Each foot of a heavy machine bed is a flat sleeper, 220 × 30 mm, welded under a hollow beam 300 mm high with 10 mm walls and 20 mm corner radii. The sleeper sticks out 170 mm past the beam's outer face, and a levelling screw with a 55 mm hexagon pushes up on it 105 mm from that face with as much as 60 kN. Design the bracing between sleeper and beam. Two go on each foot, 80 mm either side of the screw, and a spanner must still get on. Sleeper and beam are mild steel and get welded anyway. Yearly need: 4,000.

Alone, the sleeper would see 60 kN × 105 mm = 6.3 kN·m on a 220 × 30 mm section, or 191 MPa, too near the yield of mild steel. Upright triangular plates make the section deep instead. Two of 12 mm, 250 mm high at the beam's face, bring it to 25 MPa without counting the sleeper.

The height comes from the beam. The screw's push tips the gusset's top against the side wall, and a 10 mm wall flexes if it is pressed in mid-height. So the plate runs up 270 mm, close to the top corner, where the beam's upper flange backs the wall.

The foot is 150 mm long and stays on the sleeper. A 20 mm snipe at the inner corner clears the weld between beam and sleeper, and 25 mm blunt ends give the welds somewhere to finish. It is laser-cut from S235 with no further machining, then welded and painted.

The part in FreeCAD (millimetres):

```python
"""Foot gusset."""

import FreeCAD as App
import Part
from FreeCAD import Vector

GUSSET = (150, 270, 12)


def gusset(wide, high, thick, nose=25, snipe=20):
    points = [(snipe, 0), (wide, 0), (wide, nose), (nose, high), (0, high), (0, snipe)]
    corners = [Vector(x, y, 0) for x, y in points]
    face = Part.Face(Part.makePolygon(corners + corners[:1]))
    return face.extrude(Vector(0, 0, thick))


result = gusset(*GUSSET)
Part.show(result)
```
